- Stands an upright 80 x 20 profile on a travelling carriage.
- Datum: carriage's top face, below the middle of the profile's left face; x right.
- Profile: covers x 0 to 20, y ±40; M5 threads in its end at x 10, y ±10 and ±30.
- Carriage: its top runs from x -55 to 4. M5 threads at (-49, ±30) and (-25, ±21), 4 mm dowels at (-37, ±30).
- Right of the carriage, up to x 14, a ball nut's flange lies 3 mm below the datum.
- Above x -25 the end of a vertical screw comes down to 12.3 mm. A bearing block over it has 9 mm key holes at y ±21.
- If the mast's top meets an obstacle, the foot sees 36 N m about y.
- The mast must come off and go back to the same place.
- Quantity: 150 a year.

Most of the profile stands beyond the carriage's edge, so the foot works as a short cantilever. It is a 75 x 80 plate of 6061, 10 mm thick. Its weakest section is under the profile, where four 10 mm counterbores leave half the width at full thickness: 36 300 / (40 x 10² / 6) = 54 MPa. It also stays 2.3 mm below the vertical screw's end, so there is little room for more.

Four M5 screws come up from below into the profile. Each sees about 0.9 kN when the profile tips over its edge, 10 mm away. Their heads are 5 mm high and the nut's flange is only 3 mm below, so they sit in counterbores 5.5 deep.

Four 5.5 mm holes take the screws to the carriage; two of them are reached through the key holes above. Screws in clearance holes don't locate, so a round 4.02 mm hole at y -30 and a slot at y 30, 4.02 mm wide and 5 mm long in y, slip over the dowels. Milling makes all of them in one clamping, but it holds the 60 mm between the dowel holes only to about 0.02 mm, in the foot and in the carriage alike. A pressed dowel (m6) measures up to 4.012 mm, which leaves 0.008 mm of play, so with two round holes some feet wouldn't go onto their dowels. The round hole places the foot, and the slot only keeps it from turning.

The model, in CadQuery:

```python
"""Mast foot. Origin: underside, below the middle of the mast's left face"""

import cadquery as cq

CLEAR = {3: 3.4, 4: 4.5, 5: 5.5}
SPOT = {3: 6.5, 5: 10}  # counterbores
DOWEL_SLIP, DOWEL_SLOT = 4.02, 5  # width, and the slot's length
CELL = 20
CELL_R = 1.5
AXIS_H = 25
BEAM_W = 80
RAIL_Y = 30
ACCESS_Y = 21
MGN15H = dict(w=15, h=10, pitch=40, block_w=32, block_h=16, block_l=58.8, across=25, along=25, tap=4)
TRAVEL = dict(guide=MGN15H, rail=(-265, 380), fixed=(0, 3, 5, 7, 9), at=-227, length=59, width=96, top=48, grip=26.5, block=117, range=(-18, 250))
MAST_X = -172
MAST_FOOT_T = 10
MAST_FOOT_GRIP, MAST_FOOT_SCREWS, MAST_FOOT_DOWEL = 4.5, ((-221, RAIL_Y), (MAST_X - AXIS_H, ACCESS_Y)), -209
CORES = (-30, -10, 10, 30)

MAST_FOOT_HOLES = [(x - MAST_X, s * y) for x, y in MAST_FOOT_SCREWS for s in (-1, 1)]
MAST_FOOT_DOWELS = [(MAST_FOOT_DOWEL - MAST_X, s * RAIL_Y) for s in (-1, 1)]

toe = MAST_X - TRAVEL["at"]
foot = (
    cq.Workplane("XY", origin=(-toe, 0, 0))
    .box(toe + CELL, BEAM_W, MAST_FOOT_T, centered=(False, True, False))
    .edges("|Z")
    .fillet(CELL_R)
    .faces(">Z")
    .workplane(origin=(0, 0, 0))
    .pushPoints(MAST_FOOT_HOLES)
    .hole(CLEAR[5])
    .pushPoints(MAST_FOOT_DOWELS[:1])
    .hole(DOWEL_SLIP)
    .pushPoints(MAST_FOOT_DOWELS[1:])  # a slot along y, for the error in the dowels' spacing
    .slot2D(DOWEL_SLOT, DOWEL_SLIP, 90)
    .cutThruAll()
    .faces("<Z")
    .workplane(origin=(0, 0, 0))
    .pushPoints([(CELL / 2, y) for y in CORES])
    .cboreHole(CLEAR[5], SPOT[5], MAST_FOOT_T - MAST_FOOT_GRIP)
)

result = foot
```
